This plate is the left wall of a breaker's frame and carries one end of its main shaft. Datum: lower front corner of the outer face; (back, up) in mm.
- Stands on the base. A gusset meets its front, 12 inboard, up to 95.
- Two beams meet the front 30 inboard, at heights 154–279 and 483–608.
- A rail with 58 mm legs joins the top rear corner, at (245, 678).
- Shaft at (105, 612). Its bearing housing, already on the shaft, is lowered in from above. It has a 27.8 pilot, 3 long, and three M12 threads on radius 42, one straight below. Load 2.0 kN plus shocks.
- A 58 mm resin rod crosses the front 60 inboard, 680 up.
- Rear cover: M6 screws 21 inboard, at 35, 315 and 595, in self-clinching nuts with 8.7 mm shanks.
- Also needed: a hoisting point for 613 N and a cable entry.
- 500 a year.

Beams and cover both need an edge turned inward, so I fold 30 mm flanges front and rear from 4 mm S235. Laser cutting makes the holes in the wall in one go, and folding needs no dedicated tool.

The bearing housing arrives from above with its pilot projecting, so the shaft's opening is a 28 mm slot, open at the top. Its round end locates the pilot, and three 13.5 mm holes take the bolts.

The front flange is cut away at a slope above 640 mm. Left whole, it would pass within 2 mm of the resin rod. The rear flange stops below the top rail, with a 4 mm relief, and the plate runs on flat to meet the rail's end. The 17 mm lifting hole lies level with the upper beam, 47 mm behind the front. A 42 mm hole low at the rear lets the cables in. The two 12 mm holes that run into each other at (43, 636) and (43, 646) take nothing on this breaker and can be left out.

The part in CadQuery (millimetres):

```python
"""Left side plate."""

from math import cos, radians, sin
import cadquery as cq


def polar(centre, radius, angle):
    return centre[0] + radius * cos(radians(angle)), centre[1] + radius * sin(radians(angle))


CLEAR = {3: 3.4, 4: 4.5, 5: 5.5, 6: 6.6, 8: 9, 10: 11, 12: 13.5, 16: 17.5}  # ISO 273
CLINCH_SHANK = (8.7, 0.9)
FRAME_X, FRAME_DEPTH, FRAME_TOP, SHEET, FLANGE = 310, 245, 728, 4, 30
FLANGE_TOP = 690
BASE_H = 50
RAIL_LEG = 58
SHAFT_SLOT, LIFT_HOLE, LIFT_HOLE_D, CABLE_HOLE, CABLE_HOLE_D = 28, (47, 611), 17, (206, 90), 42
TWIN_HOLES, TWIN_HOLE_D = ((43, 696), (43, 686)), 12
COVER_SCREW_X = 289
COVER_SCREW_Z = (85, 365, 645)
SHAFT = (105, 662)
HOUSING_BOLT_R = 42
HOUSING_BOLTS = (30, 150, 270)


def block(x0, x1, y0, y1, z0, z1):
    return cq.Workplane("XY", origin=(x0, y0, z0)).box(x1 - x0, y1 - y0, z1 - z0, centered=False)


def folded_section(width, leg, t, z0, z1):
    """A folded U: its back runs from 0 to width, and the inner radius is one thickness."""
    outside = block(0, leg, 0, width, z0, z1).edges("|Z and <X").fillet(2 * t)
    inside = block(t, leg + t, t, width - t, z0, z1).edges("|Z and <X").fillet(t)
    return outside.cut(inside)


def make_left_side_plate():
    """The outer face lies on x = 0 and the front on y = 0; z counts from the underside of the base, 50 below the brief's datum."""
    plate = folded_section(FRAME_DEPTH, FLANGE, SHEET, BASE_H, FRAME_TOP)

    # The front flange slopes away under the pushrod; the rear one ends under the top rail
    slope = (
        cq.Workplane("XZ")
        .polyline([(FLANGE, FLANGE_TOP), (2 * SHEET, FRAME_TOP), (FLANGE, FRAME_TOP)])
        .close()
        .extrude(-SHEET)
    )
    plate = plate.cut(slope)
    rail_z, bend_y = FRAME_TOP - RAIL_LEG, FRAME_DEPTH - 2 * SHEET
    plate = plate.cut(block(0, FLANGE, bend_y, FRAME_DEPTH, rail_z - SHEET, FRAME_TOP))  # bend relief
    plate = plate.union(block(0, SHEET, bend_y, FRAME_DEPTH, rail_z, FRAME_TOP))

    shaft_slot = (
        cq.Workplane("YZ")
        .center(SHAFT[0], FRAME_TOP)
        .slot2D(2 * (FRAME_TOP - SHAFT[1]) + SHAFT_SLOT, SHAFT_SLOT, 90)
        .extrude(SHEET)
    )
    plate = plate.cut(shaft_slot)
    for d, places in (
        (CLEAR[12], [polar(SHAFT, HOUSING_BOLT_R, angle) for angle in HOUSING_BOLTS]),
        (TWIN_HOLE_D, TWIN_HOLES),
        (LIFT_HOLE_D, [LIFT_HOLE]),
        (CABLE_HOLE_D, [CABLE_HOLE]),
    ):
        for y, z in places:
            plate = plate.cut(cq.Workplane("YZ").center(y, z).circle(d / 2).extrude(SHEET))

    cover_screws = (
        cq.Workplane("XZ", origin=(0, FRAME_DEPTH, 0))
        .pushPoints([(FRAME_X - COVER_SCREW_X, z) for z in COVER_SCREW_Z])
        .circle(CLINCH_SHANK[0] / 2)
        .extrude(SHEET)
    )
    return plate.cut(cover_screws)


result = make_left_side_plate()
```
